The job: the top of an outer-rotor motor for a drone, joining shaft, magnet ring and propeller hub. It turns at up to 5,670 rpm with 3 N m and 90 N of upward pull. The motor has no other fan, so this piece must also draw air up through the windings.

Heights are from the top of the upper bearing's inner ring, which is 11.5 mm in outside diameter and on which the piece rests.

- Stationary windings reach 2.4 mm, between radii 22 and 30 mm.
- The steel magnet ring, 65.8 mm bore and 69 mm outside, ends at 3 mm; the magnets inside it end at 0.5 mm.
- The shaft has a 9.02 mm seat and a 12 mm head that bears on the top face, at 10 mm.
- The hub sits on that face with four M3 screws on a 23 mm circle.

Outdoor air with dust. 900 a year.

Running true matters most at 5,670 rpm, so the bore and the magnet ring's spigot are turned together from 6061-T6. Channels and screw holes are milled afterwards, and the cap is anodised.

The 9 mm bore is pressed on the 9.02 mm seat. An 11.4 mm nose rests on the inner ring only. The spigot is 65.76 mm, which leaves 0.04 mm for adhesive, and a 70 mm rim sits on the steel ring.

Underneath, a recess from radius 7 to 31 mm rises to 3 mm and clears the windings by 0.6 mm. Twelve radial channels, 8 mm wide, run from radius 18 mm to the rim. They leave openings of 8 x 3 mm above the steel ring and throw air outward, which draws more up between the coils.

The channels begin outside the screw circle, so the M3 threads keep 7 mm of metal. The top slopes down to the rim to save turning mass.

The model, in build123d:

```python
"""Bell cap. Its z is 38 mm more than the brief's heights: the upper bearing's inner ring ends at z = 38."""

from build123d import *

LEAD_IN = 0.4
GLUE = 0.04  # on the diameter
STATOR_Z = 23
STATOR_H = 15
STATOR_TOP = STATOR_Z + STATOR_H
YOKE_BORE = 65.8
YOKE_Z1 = 41
CAP_D, CAP_Z0, CAP_RIM, CAP_TOP, CAP_FLAT_D, CAP_NOSE_D = 70, 38.5, 45.5, 48, 32, 11.4
FAN_Z, FAN_SLOTS, FAN_W = 44, 12, 8  # air comes in under the yoke, rises between the coils and leaves over it
FAN_EYE_R, FAN_CORNER, COIL_ROOM = 18, 3.2, (14, 62)
SHAFT_SEAT_D = 9
HUB_PCD = 23
HUB_SCREWS = [(HUB_PCD / 2, 0), (0, HUB_PCD / 2), (-HUB_PCD / 2, 0), (0, -HUB_PCD / 2)]


def half_section(points):
    """A face of (r, z) points, to revolve about z."""
    with BuildSketch(Plane.XZ) as face:
        Polygon(*points, align=None)
    return face.sketch


def patch(x0, x1, width, corner=0):
    with BuildSketch() as face, Locations(((x0 + x1) / 2, 0)):
        RectangleRounded(x1 - x0, width, corner) if corner else Rectangle(x1 - x0, width)
    return face.sketch


def cap_section():
    bore, spigot = SHAFT_SEAT_D / 2, (YOKE_BORE - GLUE) / 2
    return [(bore, STATOR_TOP), (CAP_NOSE_D / 2, STATOR_TOP), (CAP_NOSE_D / 2, CAP_Z0), (spigot - LEAD_IN, CAP_Z0), (spigot, CAP_Z0 + LEAD_IN), (spigot, YOKE_Z1), (CAP_D / 2, YOKE_Z1),
            (CAP_D / 2, CAP_RIM - 0.5), (CAP_D / 2 - 0.5, CAP_RIM), (CAP_FLAT_D / 2, CAP_TOP), (bore + LEAD_IN, CAP_TOP), (bore, CAP_TOP - LEAD_IN)]


with BuildPart() as cap:
    revolve(half_section(cap_section()), Axis.Z)
    with BuildSketch(Plane.XY.offset(YOKE_Z1)):  # room for the windings
        Circle(COIL_ROOM[1] / 2)
        Circle(COIL_ROOM[0] / 2, mode=Mode.SUBTRACT)
    extrude(amount=CAP_Z0 - YOKE_Z1, mode=Mode.SUBTRACT)
    with BuildSketch(Plane.XY.offset(FAN_Z)), PolarLocations(0, FAN_SLOTS):  # the fan's channels
        add(patch(FAN_EYE_R, CAP_D, FAN_W, FAN_CORNER))
    extrude(amount=CAP_Z0 - FAN_Z, mode=Mode.SUBTRACT)
    with Locations(*HUB_SCREWS):
        Hole(1.5)

result = cap.part
```
